The open end of a box beam, over which a heavy jaw is slid on at assembly, needs a removable closure that also supports the end of the jaw's screw and stops the jaw if its limit switch fails, with a push of up to 260 kN. Measured from the beam's centre line and underside, the beam ends in two plates 30 mm thick and 300 high with M12 threads 116 mm either side at heights of 70 and 230; the screw's 40 mm tail reaches 45 mm past the beam's end at a height of 150, in a bush 50 mm outside, and a sheet lid takes M6 screws on top, 80 mm either side and 30 mm out from the beam's end. The jaw arrives with two cheeks whose inner faces are 155 mm from the centre line and whose rear edges stand upright from 100 mm up, and 12 closures are needed a year.

A single thick plate does all three jobs. It is 340 mm wide, so it overlaps each jaw cheek by 15 mm. Over the 200 mm of height where they meet, 130 kN a side makes 43 MPa.

The cheeks push 46 mm outside the bolts, which bends the plate with 130 kN × 46 mm = 6 kN m. At 60 mm thick, and with the bush's bore taken off, that is 40 MPa in S355. The same thickness encloses the 45 mm tail with room for a closed end on the bush, and puts the lid's threads in the middle of the top edge.

The plate is flame-cut. The bore for the bush is machined, with a lead-in for pressing. Four 13.5 mm holes take the M12 bolts, which leave a little room to line the bush up with the screw. The screw pushes the jaw midway between the bolts' heights, so each bolt takes a quarter of the 260 kN, or 65 kN. That is over the 49 kN proof load of grade 8.8 and only a little under the 70 kN of grade 10.9, so the bolts must be 10.9.

The model, in build123d:

```python
"""Beam tip, lying on its outer face: x runs across from the beam's centre line, y up from its underside, and z toward the beam."""

from build123d import *

LEAD_IN = 1
FINGER_GAP = 102
FINGER_T = 50
BEAM_T = 30
BEAM_H = 300
BEAM_TIP = -920
BEAM_IN = FINGER_GAP / 2 + FINGER_T
TIP_T, TIP_W, TIP_BOLTS = 60, 340, [(s * (BEAM_IN + BEAM_T / 2), z) for s in (-1, 1) for z in (70, 230)]
SCREW_Z = 150
BULKHEAD_X = -340
BULKHEAD_T = 50
TAIL_BUSH_D = 50
LID_SCREWS = [(x, y) for x in (BEAM_TIP - TIP_T / 2, BULKHEAD_X + BULKHEAD_T / 2) for y in (-80, 80)]
COARSE = {4: 0.7, 5: 0.8, 6: 1, 8: 1.25, 10: 1.5, 12: 1.75, 16: 2}
TAP_DRILL = {4: 3.3, 6: 5, 8: 6.8, 10: 8.5, 12: 10.2, 16: 14}
CLEAR = {4: 4.5, 5: 5.5, 6: 6.6, 8: 9, 10: 11, 12: 13.5, 16: 17.5}
AXES = {"+Z": ((1, 0, 0), (0, 0, 1)), "-Z": ((1, 0, 0), (0, 0, -1)), "-Y": ((1, 0, 0), (0, -1, 0)), "+Y": ((1, 0, 0), (0, 1, 0)), "+X": ((0, 1, 0), (1, 0, 0)), "-X": ((0, -1, 0), (-1, 0, 0))}


def at(x, y, z, axis="+Z", turn=0):
    """A place whose own z points along the axis, turned about it."""
    return Location(Plane((x, y, z), *AXES[axis])) * Rot(0, 0, turn)


DOWN = (Align.CENTER, Align.CENTER, Align.MAX)


def block(x0, x1, y0, y1, z0, z1, mode=Mode.ADD):
    with Locations(((x0 + x1) / 2, (y0 + y1) / 2, (z0 + z1) / 2)):
        Box(abs(x1 - x0), abs(y1 - y0), abs(z1 - z0), mode=mode)


def drilled(places, d, depth):
    with Locations(*places):
        Cylinder(d / 2, depth, align=DOWN, mode=Mode.SUBTRACT)


def through(points, d, thickness):
    drilled([(x, y, thickness) for x, y in points], d, thickness)


def tapped(places, d, depth, drill_depth=None):
    """The thread, and the tap drill three pitches deeper unless it goes right through."""
    drilled(places, d, depth)
    drilled(places, TAP_DRILL[d], drill_depth or depth + 3 * COARSE[d])


def sunk(places, d, mouth, depth):
    drilled(places, d, depth)
    with Locations(*places):
        Cone(d / 2, mouth / 2, (mouth - d) / 2, align=DOWN, mode=Mode.SUBTRACT)


def bored(points, d, thickness):
    """A machined bore with its lead-in."""
    sunk([(x, y, thickness) for x, y in points], d, d + 2 * LEAD_IN, thickness)


with BuildPart() as part:
    block(-TIP_W / 2, TIP_W / 2, 0, BEAM_H, 0, TIP_T)
    bored([(0, SCREW_Z)], TAIL_BUSH_D, TIP_T)
    through(TIP_BOLTS, CLEAR[12], TIP_T)
    tapped([at(y, BEAM_H, TIP_T / 2, "+Y") for _, y in LID_SCREWS[:2]], 6, 14)

result = part.part
```
